We need 600 a year of a side plate that closes the gear case of a prosthetic elbow and carries its limit switches. All positions run from the elbow axis, x toward the hand and y up. A 16 x 5 mm ball bearing at 0 must be free to move 0.3 mm endwise; a 13 x 5 mm one at x 22.8 locates its shaft and takes about 240 N. A motor body of 21.9 mm passes through at x 41.8. Two microswitches lie on the inner face, with M2 screws at (16.4, ±14.7) and (18.6, ±8.6), and each must be adjustable against a cam. A cable clip's M2.5 screw sits at (-8.6, 9.5). Spacers with 5 mm pilots and M3 screws meet the plate at (27, ±16). Outer skins are screwed on with M3 at 45°, at x 5 and x -7, on faces 29.8 and 27.8 mm from the forearm axis, which crosses the elbow axis 13 mm inside the plate's inner face. A circuit tray is screwed on below, its top at y -14.5, with M2.5 at x 51.5 and 61.

One bearing has to float and the other has to locate, so their seats differ. The 16 mm seat is bored 0.02 mm over size and 5.3 mm deep, and its bearing can slide 0.3 mm. The 13 mm seat is 5 mm deep with 0.006 mm of interference and a 1 mm lip behind it.

I mill the plate from 7075, 6 mm thick, which holds both seats and their lips. The motor only passes through, in a 22.4 mm hole, so this plate does not constrain it.

The switch holes are 2.6 mm for M2 screws. That gives each switch 0.3 mm of movement every way to set its trip point. Short 5 mm pilot bores line the plate up on the spacers.

Two 10 mm thick ears with 45° bevels take the skins' screws square to their faces. The lower edge has M2.5 threads for the tray.

CAD program (build123d, mm):

```python
"""Switch cheek."""

import math
from build123d import *

SHELL_SCREW_X = 5
DOME_SCREW_X = -7
ELBOW_M, ELBOW_TEETH, COUNTER_PINION_TEETH = 0.8, 45, 12
FIRST_M, COUNTER_TEETH, ELBOW_PINION_TEETH = 0.5, 62, 14
COUNTER_X = ELBOW_M * (ELBOW_TEETH + COUNTER_PINION_TEETH) / 2
MOTOR_X = COUNTER_X + FIRST_M * (COUNTER_TEETH + ELBOW_PINION_TEETH) / 2
CHEEK_IN, CHEEK_T, EAR_T = 13, 6, 10
EAR_X, EAR_FOOT, EAR_TOP, EAR_STEP_X = 10, 13.5, 23, -1
SHELL_LAND, DOME_LAND = 29.8, 27.8  # the ears' bevels, from the forearm axis
MAIN_BEARING, COUNTER_BEARING = (8, 16, 5, 10.6), (6, 13, 5, 8.2)  # 688 and 686: bore, outside, width, inner ring
BEARING_FLOAT = 0.3
SPACER_X = 27
SPACER_Z = 16
SPACER_PILOT = 5
SPACER_PILOT_L = 1.5
ELBOW_MOTOR_D = 22
SWITCH_T = 5.8
SWITCH_PITCH = 6.5
SWITCH_HOLE = 2
SWITCH_AT = (-5, -20.4)
SWITCH_ANGLE = 70
SWITCH_FLOAT = 0.3  # the play of each switch's own two screws in the cheek, by which it is set against the cam
CLIP_AT = (-8.6, 9.5)
TRAY_TOP = -14.5
TRAY_SCREWS = (51.5, 61)
SLIP = 0.02
LEAD_IN = 0.3
SEAT_GRIP = 0.006
CLEAR = {2: 2.2, 2.5: 2.7, 3: 3.2}
SUNK_SEAT = {2: 4.4, 3: 6.3}
UP = (Align.CENTER, Align.CENTER, Align.MIN)
FLIP = Rot(180, 0, 0)


def polar(r, angle, centre=(0, 0)):
    return (centre[0] + r * math.cos(math.radians(angle)), centre[1] + r * math.sin(math.radians(angle)))


def radial(x, r, angle):
    """A place at distance r from the x axis, turned about it from the plate's outward side, with z pointing out."""
    return Rot(angle, 0, 0) * Pos(x, 0, r)


def outline(circles, z=0):
    """The face inside a line drawn anticlockwise round circles (x, y, r); a negative r is a hollow."""
    pairs = list(zip(circles, circles[1:] + circles[:1]))
    normals = [math.degrees(math.atan2(b[1] - a[1], b[0] - a[0]) - math.acos((a[2] - b[2]) / math.dist(a[:2], b[:2]))) for a, b in pairs]
    with BuildSketch(Plane.XY.offset(z)) as face:
        with BuildLine():
            for k, (a, b) in enumerate(pairs):
                before, after = normals[k - 1], normals[k]
                turn = (after - before) % 360 - (360 if a[2] < 0 else 0)
                ThreePointArc(polar(a[2], before, a), polar(a[2], before + turn / 2, a), polar(a[2], after, a))
                Line(polar(a[2], after, a), polar(b[2], after, b))
        make_face()
    return face.sketch


def section(points):
    with BuildSketch(Plane.XZ) as half:
        Polygon(*points, align=None)
    return half.sketch


def sunk_hole(d, depth):
    """Clearance hole and seat of a countersunk screw whose face lies on z = 0."""
    head, hole = SUNK_SEAT[d] / 2, CLEAR[d] / 2
    with BuildPart() as seat:
        revolve(section([(0, 1), (head + 1, 1), (hole, hole - head), (hole, -depth), (0, -depth)]), Axis.Z)
    return seat.part


def cheek_plan(up):
    """The plate's outline seen from outside; up is +1 or -1, the way of its y that points up, away from the tray."""
    toe = TRAY_SCREWS[1] + 1.5
    circles = [(0, 0, 18.5), (2 - EAR_X, 2 - EAR_TOP, 2), (EAR_X - 2, 2 - EAR_TOP, 2), (SPACER_X, -SPACER_Z, 4.5), (SPACER_X + 8, TRAY_TOP - 3.2, -3.2), (toe, TRAY_TOP + 2, 2), (toe, -8.5, 2), (57.6, -3.3, -3.2),
               (MOTOR_X, 0, 12.6), (SPACER_X, SPACER_Z, 4.5), (EAR_X - 2, EAR_TOP - 2, 2), (2 - EAR_X, EAR_TOP - 2, 2)]
    return outline([(x, up * y, r) for x, y, r in circles[::up]])


def ear_place(x, r, side):
    """On an ear's bevel, with z along its screw."""
    return Pos(0, 0, -CHEEK_IN) * radial(x, r, side * 45)


SWITCH_SEATS = [(0, MAIN_BEARING[1] + SLIP, MAIN_BEARING[2] + BEARING_FLOAT, MAIN_BEARING[1] - 2.5), (COUNTER_X, COUNTER_BEARING[1] - SEAT_GRIP, COUNTER_BEARING[2], COUNTER_BEARING[1] - 2)]
EAR_TAP, TRAY_TAP = 7.4, 6.1


def cheek(up, seats):
    """The plate without its holes for motor, switches and clip: z = 0 is the inner face, and the forearm axis lies at z = -CHEEK_IN."""
    with BuildPart() as plate:
        extrude(cheek_plan(up), EAR_T)
        with BuildSketch(Plane.XY.offset(CHEEK_T)):
            Rectangle(200, 100)
            with Locations((0, EAR_FOOT + 10), (0, -EAR_FOOT - 10)):
                Rectangle(2 * EAR_X, 20, mode=Mode.SUBTRACT)
        extrude(amount=EAR_T, mode=Mode.SUBTRACT)
        for side in (-1, 1):
            with Locations(ear_place(0, SHELL_LAND, side)):
                Box(60, 30, 10, align=UP, mode=Mode.SUBTRACT)
            with Locations(ear_place(EAR_STEP_X - 15, DOME_LAND, side)):
                Box(30, 30, 10, align=UP, mode=Mode.SUBTRACT)
            with Locations(ear_place(SHELL_SCREW_X, SHELL_LAND, side), ear_place(DOME_SCREW_X, DOME_LAND, side)):
                Hole(1.5, EAR_TAP)
        for x, bore, depth, lip in seats:
            with Locations(Pos(x, 0) * FLIP):
                CounterBoreHole(lip / 2, bore / 2, depth) if lip else Hole(bore / 2)
                CounterSinkHole(bore / 4, bore / 2 + LEAD_IN, 1, 90)
        for y in (-SPACER_Z, SPACER_Z):
            with Locations(Pos(SPACER_X, y) * FLIP):
                Hole(SPACER_PILOT / 2, SPACER_PILOT_L + 0.3)
            with Locations((SPACER_X, y, CHEEK_T)):
                add(sunk_hole(3, CHEEK_T), mode=Mode.SUBTRACT)
        with Locations(*[Pos(x, up * TRAY_TOP, CHEEK_T / 2) * Rot(up * 90, 0, 0) for x in TRAY_SCREWS]):
            Hole(1.25, TRAY_TAP)
    return plate.part


SWITCH_PLACES = [side * Rot(0, 0, SWITCH_ANGLE) * Pos(*SWITCH_AT) for side in (Pos(0, 0, CHEEK_IN - SWITCH_T), Pos(0, 0, CHEEK_IN) * FLIP)]
SWITCH_SCREWS = [tuple((place * Pos(s * SWITCH_PITCH / 2, 0)).position)[:2] for place in SWITCH_PLACES for s in (-1, 1)]

with BuildPart() as plate:
    add(cheek(1, SWITCH_SEATS))
    with Locations((MOTOR_X, 0)):
        Hole(ELBOW_MOTOR_D / 2 + 0.2)
    with Locations(*SWITCH_SCREWS):
        Hole(SWITCH_HOLE / 2 + SWITCH_FLOAT)
    with Locations(CLIP_AT):
        Hole(CLEAR[2.5] / 2)

result = plate.part
```
